The head of a hand grease pump sits on a drawn steel tube, 35 mm outside and 32 mm inside, which the pump's lever bends at every stroke. This part joins them: for good at the tube, but so that a spanner can undo the head. Measured from its mouth, the head's socket has an M42x1.5 thread for 11 mm and a relief to 14 mm. In its floor lies a 34 x 2 O-ring, in a recess 38 mm across and 1.55 mm deep, which this part must press to hold 60 bar. A piston with a ring 33 mm across enters the tube here, through a cone that opens to 33.6 mm at the tube's end. The joint carries 6.8 kN of thrust and 88 Nm of bending, outdoors. We need 2,000 a year.

Cutting a thread into a 1.5 mm wall would weaken the tube where it bends, so the thread gets a ring of its own, copper-brazed on. I turn it from thick S355 tube; leaded free-cutting steel suits furnace brazing badly.

The ring is 14 mm long, to fill the socket. Its bore is turned 0.05 to 0.1 mm over the tube's measured diameter: 35.08 mm on a tube of 35 mm, which leaves a brazing gap of 0.04 mm a side over 12 mm. Copper fills up to 0.05 mm soundly in the furnace, and the joint must also keep grease in at 60 bar; a 35.2 mm bore would leave 0.1 mm, twice as much. The 12 mm give about 1,300 mm² of joint, so the thrust shears it at 5 MPa and the bending adds about 8. Under the thread's root 2.5 mm of wall remains.

A 2 mm lip closes the upper end. It sets the ring's position on the tube, and its flat face presses the O-ring beyond the thread. Its opening is 33.6 mm, the same as the tube's cone, so the piston's ring meets no step. Zinc plating follows the brazing.

The part in build123d (millimetres):

```python
"""Tube nipple."""

from build123d import *

EDGE = 0.5  # edge break
LEAD = 1  # lead-in of threads and bores
TOP_CONE_D = 33.6
NIPPLE_D = 42
NIPPLE_L = 14
NIPPLE_BORE = 35.08  # for a tube of 35; turn it 0.05 to 0.1 over the tube as measured, for the copper
NIPPLE_LIP = 2
SUB = Mode.SUBTRACT


def barrel(d, z0, z1, mode=Mode.ADD):
    with Locations((0, 0, (z0 + z1) / 2)):
        Cylinder(d / 2, z1 - z0, mode=mode)


def rims(part, *places):
    """The round edges at these (diameter, z)."""
    return [e for e in part.edges().filter_by(GeomType.CIRCLE) for d, z in places if abs(e.radius - d / 2) + abs(e.arc_center.Z - z) < 1e-4]


with BuildPart() as nipple:
    barrel(NIPPLE_D, 0, NIPPLE_L)
    Hole(TOP_CONE_D / 2)
    barrel(NIPPLE_BORE, 0, NIPPLE_L - NIPPLE_LIP, SUB)
    chamfer(rims(nipple, (NIPPLE_D, 0), (NIPPLE_D, NIPPLE_L)), LEAD)
    chamfer(rims(nipple, (NIPPLE_BORE, 0), (TOP_CONE_D, NIPPLE_L)), EDGE / 2)

result = nipple.part
```
